- Last pumping stage: with the rotor's smooth drum it must move gas down to a foreline at up to 4 mbar.
- Datum: the base's top face, mm, up positive.
- Drum: Ø160, down to −50, 30,000 rpm clockwise from above. Its radius grows by up to 0.36 with speed and heat, and it can wander 0.18.
- Rotor blades, Ø216, run from +20 to +26.
- Base: bore Ø178 down to −38, then an exhaust channel, out to Ø172 down to −51 and out to Ø164 below that; six M6 on Ø198 from 0°.
- On top, a vane ring's rim, Ø222.6, rests at +27. The spacer over it has a skirt of bore Ø222.8 that ends at +25.5.
- Casing bore: Ø226.
- Process gas; 400 a year.

Growth and wander add up to 0.54 mm, so the bore is Ø161.2: a gap of 0.6 mm, as small as I dare, since gas leaks back through it.

Eight right-handed grooves with a lead of 144 mm run down the bore at about 16°. The clockwise drum drags gas along them to the outlet. Measured along the axis they are 11 mm wide with lands of 7 mm, and shallow from 2.5 to 1 mm as the gas is compressed. Both ends are open, so a lathe cuts them as an eight-start thread.

The sleeve is aluminium 6061-T6, nickel plated. The grooved length is 68 mm, from −50 to +18, which stays 2 mm under the blades. A close spigot of Ø177.95 centres it in the base, and a narrower foot of Ø170 reaches into the exhaust channel.

Counterbores 9 mm deep sink the screw heads below the blades. The upper rim is stepped to carry and centre the vane pile.

The model, in CadQuery:

```python
"""Drag stator. z = 0 lies 130 mm below the datum, the base's top face."""

import cadquery as cq

METRIC = {3: (0.5, 5.5, 2.5, 3.4), 4: (0.7, 7, 3, 4.5), 5: (0.8, 8.5, 4, 5.5), 6: (1, 10, 5, 6.6), 8: (1.25, 13, 6, 9)}
close_slip = 0.025
wide_slip = 0.08
edge = 0.8
throat_r = 109
rotor_z = 280
intake_row = (20, 57, 21, 42, 34, 2.2, 1.2)
middle_row, lower_row = (10, 66, 27, 34, 24, 1.8, 1.2), (6, 80, 35, 24, 18, 1.4, 1)
intake_vanes, middle_vanes = (10, 57, 20, 12.5, 2), (8, 66, 22, 11.5, 2)
lower_vanes = (5, 80, 32, 20)
rotor_rows = [intake_row] + 2 * [middle_row] + 5 * [lower_row]
stator_rows = [intake_vanes] + 2 * [middle_vanes] + 4 * [lower_vanes]
blade_gap = 1
spacer_r, step_r, step_h = 112.9, 111.4, 2
row_z = [rotor_z - sum(r[0] + s[0] + 2 * blade_gap for r, s in zip(rotor_rows[:k], stator_rows)) - row[0]
         for k, row in enumerate(rotor_rows)]
stator_z = [z - blade_gap - row[0] for z, row in zip(row_z, stator_rows)]
skirt_r = 80
skirt_z = 80
drag_gap, drag_r, drag_top_z, drag_screws, drag_screw_z, drag_sink_d = 0.6, 89, 148, (99, 6, 0), 139, 11
drag_spigot_z, drag_foot_r = 98, 85
groove_starts, groove_lead, groove_w, groove_depths = 8, 144, 11, (1, 2.5)  # depth at the outlet and at the inlet
base_top_z = 130


def turned(section):
    return cq.Workplane("XZ").polyline(section).close().revolve(360, (0, 0, 0), (0, 1, 0))


drag_bore_r, stack_z = skirt_r + drag_gap, stator_z[-1]
drag_outside = [(drag_foot_r, skirt_z), (drag_foot_r, drag_spigot_z), (drag_r - edge, drag_spigot_z),
                (drag_r - close_slip, drag_spigot_z + edge), (drag_r - close_slip, base_top_z), (spacer_r, base_top_z),
                (spacer_r, stack_z - step_h), (step_r - wide_slip, stack_z - step_h), (step_r - wide_slip, stack_z)]
groove_floor = [(drag_bore_r + depth, z) for depth, z in zip(groove_depths, (skirt_z, drag_top_z))]
drag_inside = [(drag_bore_r, skirt_z), (drag_bore_r, drag_top_z), (throat_r, drag_top_z), (throat_r, stack_z)]

start_z = skirt_z - groove_w
# right-handed: the clockwise drum drags the gas down it
helix = cq.Wire.makeHelix(groove_lead, drag_top_z + groove_w - start_z, drag_bore_r, center=cq.Vector(0, 0, start_z))
groove = (
    cq.Workplane("XZ")
    .center(drag_bore_r, start_z)
    .rect(3 * max(groove_depths), groove_w)
    .sweep(cq.Workplane(obj=helix), isFrenet=True)
    .intersect(turned([(0, skirt_z), *groove_floor, (0, drag_top_z)]).rotate((0, 0, 0), (0, 0, 1), -30))
)

stator = turned(drag_outside + drag_inside[::-1])
for k in range(groove_starts):
    stator = stator.cut(groove.rotate((0, 0, 0), (0, 0, 1), k * 360 / groove_starts))

screw_circle_r, screw_count, screw_angle = drag_screws
result = (
    stator.copyWorkplane(cq.Workplane("XY", origin=(0, 0, drag_top_z)))
    .polarArray(screw_circle_r, screw_angle, 360, screw_count)
    .cboreHole(METRIC[6][3], drag_sink_d, drag_top_z - drag_screw_z, drag_top_z - base_top_z)
)
```
